This is the left side wall of a tracked loader's welded frame. Positions are from its front end and from the belly plate's top face.

- The frame is 1,330 long. The wall stands on the 25 mm belly plate; the deck's underside is at 415.
- It carries half of the loaded machine, 20 kN, and a track's pull of 24 kN.
- A lift motor with a cowl of 258 diameter lies across the frame, its axis at 702 / 207.5. It is lowered in from above and ends 31 outside the wall.
- A guard over that cowl is held by two M12 bolts at 517 and 887, height 245.
- The back of a travel motor, 120 × 124, reaches 18 into the wall at 1,144 / 156.
- Hoses and cables come down through gaps in the deck's edge, in line with the wall, between 330 and 525 and between 870 and 990. At heights of 320 to 390 they turn into the frame or out to the travel motor.
- A hexagon key must reach track-roller screws at 415, 620 and 825, height 27.
- 60 a year.

One flat plate can do all of this, so I laser-cut it from 20 mm S355, then drill and tap it. That thickness gives the guard's two M12 bolts full threads without nuts.

The motor comes from above, so its opening is a notch with a round bottom, 280 wide, which leaves 11 mm round the cowl. Under it 67.5 mm of wall remains, and the belly plate welded along that edge backs it up.

The hose ways are also open at the top, since the lines come down into them through the deck. They start at a height of 305 and have 20 mm corner radii. Between them and the notch stand posts of 37 and 28 mm.

The travel motor's back gets a hole of 180, since its corners need about 165. Three holes of 25 let the key through to the roller screws.

CAD program (CadQuery, mm):

```python
"""Motor wall. The lift motor's cowl is lowered into its notch.
X = 0 lies 700 behind the front end, and Y = 0 lies 110 under the belly plate's top face; Z points out of the frame."""

import math
import cadquery as cq

SIDES = (-1, 1)
FRAME_FRONT = -700
FRAME_REAR = 630
WALL_T = 20
FLOOR_Z = 110
WALL_TOP = 525
DECK_Z = 550
HOSE_SLOTS, HOSE_SLOT_Z = ((-370, -175), (170, 290)), (415, 610)  # ways for hoses and cables
MOTOR_WAY = 280
OUTRIGGER_Z = (125, 295)
COWL_BOLTS = [(s * 185, 60) for s in SIDES]
TRACK_PITCH = 101.6
LINK_RAIL = 28
LINK_PAD = 36
SHOE_T = 8
GROUSER_H = 18
PIN_Z = GROUSER_H + SHOE_T + LINK_PAD
TEETH = 25
SPROCKET_X = 444
SPROCKET_R = TRACK_PITCH / 2 / math.sin(2 * math.pi / TEETH)  # two teeth to a pitch
SPROCKET_Z = PIN_Z + SPROCKET_R
ROLLER_X = (-285, -80, 125)
ROLLER_D = 94
ROLLER_Z = PIN_Z + LINK_RAIL + ROLLER_D / 2
DRIVE_SPIGOT = 180
FIRST_STAGE = (3, 27, 97)
SECOND_STAGE = (4, 17, 79)
REEL_X, GEAR_Z = 380, (FLOOR_Z + WALL_TOP) / 2
LAY_X = REEL_X - SECOND_STAGE[0] * sum(SECOND_STAGE[1:]) / 2
MOTOR_X = LAY_X - FIRST_STAGE[0] * sum(FIRST_STAGE[1:]) / 2


def field(x0, x1, y0, y1):
    """A block between four lines, as thick as the wall."""
    return cq.Workplane("XY").box(x1 - x0, y1 - y0, WALL_T, centered=False).translate((x0, y0, 0))


def holes(points, d):
    """Cutters for round holes through the wall."""
    return cq.Workplane("XY").pushPoints(points).circle(d / 2).extrude(WALL_T)


motor = True

wall = field(FRAME_FRONT, FRAME_REAR, FLOOR_Z, WALL_TOP)
for x0, x1 in HOSE_SLOTS:
    wall = wall.cut(field(x0, x1, *HOSE_SLOT_Z).edges("|Z").fillet(20))
wall = wall.cut(holes([(SPROCKET_X, SPROCKET_Z)], DRIVE_SPIGOT))  # room for the travel motor's back
wall = wall.cut(holes([(MOTOR_X, GEAR_Z)], MOTOR_WAY if motor else 230))  # the notch's round bottom; the right wall has no notch, and gets 230 for cooling air
if motor:
    wall = wall.cut(field(MOTOR_X - MOTOR_WAY / 2, MOTOR_X + MOTOR_WAY / 2, GEAR_Z, DECK_Z))
    wall = wall.cut(holes([(MOTOR_X + x, OUTRIGGER_Z[1] + z) for x, z in COWL_BOLTS], 12))
wall = wall.cut(holes([(x, ROLLER_Z) for x in ROLLER_X], 25))  # a key reaches the roller screws

result = wall
```
